Floor plate of a spinning-shell combat robot, carried by its rim; one a year. Datum: shaft axis, plate top; x forward, y left; mm. Gritty steel floor lies 7.8 below; keep 3 clear. Worst load: 950 N down at (126,0), through the motor bracket.

Shaft spigot Ø36, slotted 15 wide toward 120° from 9 past centre; switch screws M3 there, radius 8 and 15.5. Lock post Ø8.5, radius 36, 100°. Reinforcing ring Ø87×3.18, welded on top round the shaft, has the same openings for shaft, post and switch screws. Ball unit Ø24, (−126,0). Wheels Ø50.8×19, (59,±52.5), axles 17.6 up. Board, M3: (−76±26,−7±26).

Pegs 5 wide: 3.18 thick at (21,±89.6), (97,±89.6), crosswise (87.6,±22); 6.35 thick at radius 130.7, 150°/210°, ±12 across.

10-24 screws: (29.5,±89.6), (88.5,±89.6), (33,±78.5), (85,±78.5), (33.5,±15.5), (62,±15.5); radius 130.7, 150°/210°; radius 106, 120°, ±46.3 across.

Ties straddle: 4 at (22,±56); 19 at (−119,−29); 27, along y, at (35/63,115); along 120°: 14.6 at 72, 17.4 left; 12 at 68.4, 16 right.

Nearly everything here is a hole in a flat sheet, so I laser cut it from 3.18 mm mild steel, which also welds to the shaft and post. A hexagon 273 across flats holds every mounting point.

Peg slots are 0.3 larger than the pegs, so the uprights drop in and locate themselves. The shaft's hole keeps a tongue of plate 14.7 wide. It fills the spigot's slot, which sets the shaft's angle, and it carries the switch. The wheel openings are 58 x 31, at least 3.6 clear of the wheels' full outline.

Clearance decides the underside. The 10-24 screws sit in 9 mm countersinks, and their heads stand only about 0.5 proud, some 4 above the floor. The switch screws are countersunk too. The board's four holes are tapped M3, so no nuts hang below. Ties pass through 3.18 mm square holes.

The front corner is notched back to x = 89.2. The rim has a 0.3 chamfer on both faces, because people carry the robot by it.

The model, in CadQuery:

```python
"""Baseplate. z = 0 is its underside; the datum, its top, lies at z = THIN."""

import math
import cadquery as cq

THIN, THICK = 3.18, 6.35  # 1/8 and 1/4 in
PLAY = 0.3
EDGE_BREAK = 0.3
BASE_AF = 273
NOTCH_ROOT, NOTCH_ANGLE = 30, 30  # the notch under the weapon motor
WHEEL_SLOT_L, WHEEL_SLOT_W = 58, 31
UNC10_D = 4.83
UNC10_CLEAR = 5.2
FLAT_HEAD_D = 9.8
FLAT_HEAD_H = 2.9
SINK_D, SINK_SLOPE = 9, (FLAT_HEAD_D - UNC10_D) / 2 / FLAT_HEAD_H  # 82 deg countersinks under the baseplate
M3_CLEAR = 3.4
M3_SINK_D = 6.72
PEG_W = 5
HEAD_AF = 42.86
SPIGOT_D = 36
SWITCH_W = 14
SWITCH_HOLES = (8, 15.5)
NICHE_W = SWITCH_W + 1
NICHE_BACK = 9
NICHE_CORNER = 4.2
LOCK_R = 36
LOCK_TURN = 100
LOCK_HOLE_D = 8.5
MOTOR_X = 89.2
MOTOR_PEG_Y = 22
GUSSET_Y = 15.5
GUSSET_SLOTS = (33.5, 62)  # x
ROLLER_ANGLES = (150, 210)
ROLLER_UPRIGHT_R = 127.5
ROLLER_PEG_AT = 12
AXLE_X = 59
STEPPER_FACE_Y = 69.5
MOUNT_W = 63
MOUNT_FOOT_W = 11
MOUNT_SCREW_AT, MOUNT_SCREW_BACK = (MOUNT_W - MOUNT_FOOT_W) / 2, 9
WHEEL_W = 19
WHEEL_Y = 62
DRIVE_UPRIGHT_Y = 88
DRIVE_SCREW_AT = 29.5
DRIVE_PEG_AT = 38
BALL_X = -126
BALL_CUP_D = 24
BAY_TURN = 120
PACK_L = 73
BOX_WALL = 3
BOX_EAR_R = 106
BOX_EAR_L = 13
BOX_L = PACK_L + 2 * (PLAY + BOX_WALL)
BOX_SCREW_SIDE = (BOX_L + BOX_EAR_L) / 2
POLE_PITCH = 7.2
PLUG_W = 15.6
SHEATH_H = 6
WAIST = 0.5
PLUG_R, SOCKET_SIDE = 72, 10
PLUS = PLUG_R - POLE_PITCH / 2
FUSE_W = 12
FUSE_SIDE = -16
TIE_X = 22
TIE_Y = 56
TIE_W = 2.5
TIE_WEB = 4
RECEIVER_W = 19
RECEIVER_X = -119
RECEIVER_Y = -29
ESC_W = 27
ESC_X = 49
ESC_Y = 115
ESC_TIES = 28
BOARD_X = -76
BOARD_Y = -7
BOARD_HOLES = (52, 52)


def board_holes():
    return [(sx * BOARD_HOLES[0] / 2, sy * BOARD_HOLES[1] / 2) for sx in (-1, 1) for sy in (-1, 1)]


def turned(angle, x, y=0):
    """The place (x, y), turned about the z axis together with its own axes."""
    return cq.Location((0, 0, 0), (0, 0, 1), angle) * cq.Location((x, y, 0))


def sinks(places, sink_d, hole_d, depth):
    """Countersinks that open at the underside."""
    cone = cq.Solid.makeCone(sink_d / 2, hole_d / 2, depth)
    return cq.Workplane("XY").pushPoints(places).eachpoint(lambda place: cone.moved(place))


def shaft_seat():
    """The seat of the bolt's spigot, with a tongue that clocks it and carries the switch"""
    shrunk = PLAY / 2
    tongue = (
        cq.Workplane("XY", origin=(shrunk - NICHE_BACK, 0, 0))
        .box(HEAD_AF, NICHE_W - 2 * shrunk, THIN, centered=(False, True, False))
        .edges("|Z")
        .fillet(NICHE_CORNER - shrunk)
        .rotate((0, 0, 0), (0, 0, 1), BAY_TURN)
    )
    return cq.Workplane("XY").circle((SPIGOT_D + PLAY) / 2).extrude(THIN).cut(tongue)


drive_y = DRIVE_UPRIGHT_Y + THIN / 2
mount_y = STEPPER_FACE_Y + MOUNT_SCREW_BACK
deck_holes = [turned(0, AXLE_X + at, side * drive_y) for side in (1, -1) for at in (-DRIVE_SCREW_AT, DRIVE_SCREW_AT)]
deck_holes += [turned(angle, ROLLER_UPRIGHT_R + THICK / 2) for angle in ROLLER_ANGLES]
deck_holes += [turned(0, x, side * GUSSET_Y) for side in (1, -1) for x in GUSSET_SLOTS]
deck_holes += [turned(BAY_TURN, BOX_EAR_R, side * BOX_SCREW_SIDE) for side in (1, -1)]
deck_holes += [turned(0, AXLE_X + at, side * mount_y) for side in (1, -1) for at in (-MOUNT_SCREW_AT, MOUNT_SCREW_AT)]
switch_holes = [turned(BAY_TURN, x) for x in SWITCH_HOLES]
ties = {  # width of what each holds, and its places on the deck
    "Cable tie": (TIE_WEB, [turned(0, TIE_X, y) for y in (TIE_Y, -TIE_Y)]),
    "Socket tie": (PLUG_W - 2 * WAIST, [turned(BAY_TURN, PLUG_R, SOCKET_SIDE + SHEATH_H + (TIE_W + PLAY) / 2)]),
    "Fuse tie": (FUSE_W, [turned(BAY_TURN, PLUS, FUSE_SIDE)]),
    "Receiver tie": (RECEIVER_W, [turned(0, RECEIVER_X, RECEIVER_Y)]),
    "Controller tie": (ESC_W, [cq.Location((ESC_X + side * ESC_TIES / 2, ESC_Y, 0), (0, 0, 1), 90) for side in (-1, 1)]),
}
tie_slots = [
    place * cq.Location((side * (span + THIN) / 2, 0, 0))
    for span, places in ties.values()
    for place in places
    for side in (-1, 1)
]

corner = BASE_AF / math.sqrt(3)
flare = NOTCH_ROOT / 2 + (corner - MOTOR_X) * math.tan(math.radians(NOTCH_ANGLE))
plate = (
    cq.Workplane("XY")
    .polygon(6, 2 * corner)
    .extrude(THIN)
    .polyline([(MOTOR_X, -NOTCH_ROOT / 2), (corner, -flare), (corner, flare), (MOTOR_X, NOTCH_ROOT / 2)])
    .close()
    .cutBlind(THIN)
    .faces("|Z")
    .edges()
    .chamfer(EDGE_BREAK)  # the robot is carried by this rim
)

plate = (
    plate.cut(shaft_seat())
    .pushPoints([turned(LOCK_TURN, LOCK_R)])
    .circle((LOCK_HOLE_D + PLAY) / 2)
    .cutBlind(THIN)
    .pushPoints(switch_holes)
    .circle(M3_CLEAR / 2)
    .cutBlind(THIN)
    .pushPoints([(BALL_X, 0)])
    .circle(BALL_CUP_D / 2 + PLAY / 2)
    .cutBlind(THIN)
    .pushPoints([(AXLE_X, side * (WHEEL_Y - WHEEL_W / 2)) for side in (-1, 1)])
    .rect(WHEEL_SLOT_L, WHEEL_SLOT_W)
    .cutBlind(THIN)
    .pushPoints([(AXLE_X + at, side * drive_y) for at in (-DRIVE_PEG_AT, DRIVE_PEG_AT) for side in (-1, 1)])
    .rect(PEG_W + PLAY, THIN + PLAY)
    .cutBlind(THIN)
    .pushPoints(tie_slots)
    .rect(THIN, THIN)  # for the cable ties
    .cutBlind(THIN)
    .pushPoints([(MOTOR_X - THIN / 2, MOTOR_PEG_Y), (MOTOR_X - THIN / 2, -MOTOR_PEG_Y)])
    .rect(THIN + PLAY, PEG_W + PLAY)
    .cutBlind(THIN)
    .pushPoints([turned(angle, ROLLER_UPRIGHT_R + THICK / 2, y) for angle in ROLLER_ANGLES for y in (-ROLLER_PEG_AT, ROLLER_PEG_AT)])
    .rect(THICK + PLAY, PEG_W + PLAY)
    .cutBlind(THIN)
    .pushPoints(deck_holes)
    .circle(UNC10_CLEAR / 2)
    .cutBlind(THIN)
    .cut(sinks(deck_holes, SINK_D, UNC10_CLEAR, (SINK_D - UNC10_CLEAR) / 2 / SINK_SLOPE))
    .cut(sinks(switch_holes, M3_SINK_D, M3_CLEAR, (M3_SINK_D - M3_CLEAR) / 2))
    .pushPoints([(BOARD_X + x, BOARD_Y + y) for x, y in board_holes()])
    .circle(3 / 2)  # M3, for the control board
    .cutBlind(THIN)
)

result = plate
```
